Please draw the floor of a small servo's case. It protects the control board and takes the heads of the screws that hold the case together. Heights are from its underside, x from its centre toward the lead.

The case above is 23 x 12 mm, R1; it meets this part at 3.3 mm with a lip of 22 x 11 mm that reaches down 0.6 mm. The board, 19 x 9.5 mm with corners cut by 2.9 mm, has its underside at 1.7 mm, with live solder points 0.5 mm below that. A foam pad 1.2 mm thick, at x -0.1, should be squeezed to 0.8 mm under the board. Four 1.2 mm screws come from below at x ±10, y ±4.5. Their heads are 2.3 mm across and 1 mm high, bear at 1.1 mm, and must not stand out below. The lead's rubber grommet, 4 x 2.4 mm, crosses the end wall centred at 2.95 mm and wants 0.3 mm of squeeze. Outdoor dust; 30,000 a year.

The solder points come close to the floor, so the part should insulate: PA6-GF30, moulded. A 0.9 mm floor leaves exactly the 0.8 mm that the foam needs, and 0.3 mm under the solder points.

The screw heads sit in notches cut out of the four corners, 1.1 mm high, so they end 0.1 mm above the underside. Open notches are simpler to mould than deep counterbores so near an edge. Inside, each corner post is 0.8 mm larger than its notch, which keeps a wall between screw head and board. The board's cut corners clear the posts.

At the seam a rebate takes the lip with 0.05 mm of play and makes a step against dust. The end wall has the lower part of a 3.7 x 2.1 mm opening, which gives the grommet its 0.3 mm of squeeze. The outside has half a degree of draft, and the inside corners are rounded for the melt.

The model, in CadQuery:

```python
"""Bottom cover. Origin in the middle of the underside."""

import cadquery as cq

CASE_L, CASE_W, CORNER_R = 23, 12, 1
BOTTOM_H = 3.3
WALL = 0.9
DRAFT = 0.5
INSIDE_R = 0.3
LIP_W = 0.5
LIP_H = 0.6
LIP_PLAY = 0.05
SCREW_X, SCREW_Y = 10, 4.5
SCREW_CLEAR_D = 1.4
NOTCH_R, NOTCH_H, NOTCH_POST_R = 1.25, 1.1, 2.05
SCREWS = [(i * SCREW_X, j * SCREW_Y) for i, j in ((-1, -1), (-1, 1), (1, 1), (1, -1))]
DECK_FLOOR_Z = 14.7
EDGE = 0.1
BLEND = 0.2
MOTOR_L = 12
MOTOR_END_Z = DECK_FLOOR_Z - MOTOR_L
BOARD_T = 0.8
PAD_T = 0.2
BOARD_Z = MOTOR_END_Z - PAD_T - BOARD_T
WIRE_D = 0.9  # 28 AWG
LEAD_Z = BOARD_Z + BOARD_T + WIRE_D / 2
RELIEF_NECK = (4, 2.4)
RELIEF_SQUEEZE = 0.3


def case_outline(inset=0):
    return cq.Sketch().rect(CASE_L - 2 * inset, CASE_W - 2 * inset).vertices().fillet(CORNER_R - inset)


def corner_posts(radius, height):
    """Four squares that reach in from the case's corners and end in a round about each screw."""
    size = 2 * (CASE_L / 2 - SCREW_X + radius)
    return (
        cq.Workplane("XY")
        .rarray(CASE_L, CASE_W, 2, 2)
        .rect(size, size)
        .extrude(height)
        .edges("|Z")
        .fillet(radius)
    )


def rounded_room(floor, top, post):
    """A room with its inside corners rounded for the melt."""
    return (
        cq.Workplane("XY", origin=(0, 0, floor))
        .rect(CASE_L - 2 * WALL, CASE_W - 2 * WALL)
        .extrude(top - floor)
        .cut(corner_posts(post, top))
        .edges("|Z")
        .filter(lambda e: abs(e.Center().x) > SCREW_X + EDGE or abs(e.Center().y) > SCREW_Y + EDGE)
        .fillet(INSIDE_R + EDGE)
        .faces("<Z")
        .edges()
        .fillet(INSIDE_R)
    )


# The draft narrows the case from its rim down to the underside
cover = (
    cq.Workplane(cq.Plane(origin=(0, 0, BOTTOM_H), xDir=(1, 0, 0), normal=(0, 0, -1)))
    .placeSketch(case_outline())
    .extrude(BOTTOM_H, taper=DRAFT)
    .faces("<Z")
    .edges()
    .fillet(BLEND)
)

# Corner notches for the screw heads
cover = cover.cut(corner_posts(NOTCH_R, NOTCH_H))

# Rebate for the middle case's lip, the room for the board, and screw holes
rebate = (
    cq.Workplane("XY", origin=(0, 0, BOTTOM_H))
    .placeSketch(case_outline(LIP_W - LIP_PLAY))
    .extrude(-LIP_H)
)
screw_holes = cq.Workplane("XY").pushPoints(SCREWS).circle(SCREW_CLEAR_D / 2).extrude(BOTTOM_H)
cover = cover.cut(rebate).cut(rounded_room(WALL, BOTTOM_H, NOTCH_POST_R)).cut(screw_holes)

# Lower half of the strain relief's notch
relief = cq.Workplane("XY", origin=(CASE_L / 2, 0, LEAD_Z)).box(
    4 * WALL, RELIEF_NECK[0] - RELIEF_SQUEEZE, RELIEF_NECK[1] - RELIEF_SQUEEZE
)

result = cover.cut(relief)
```
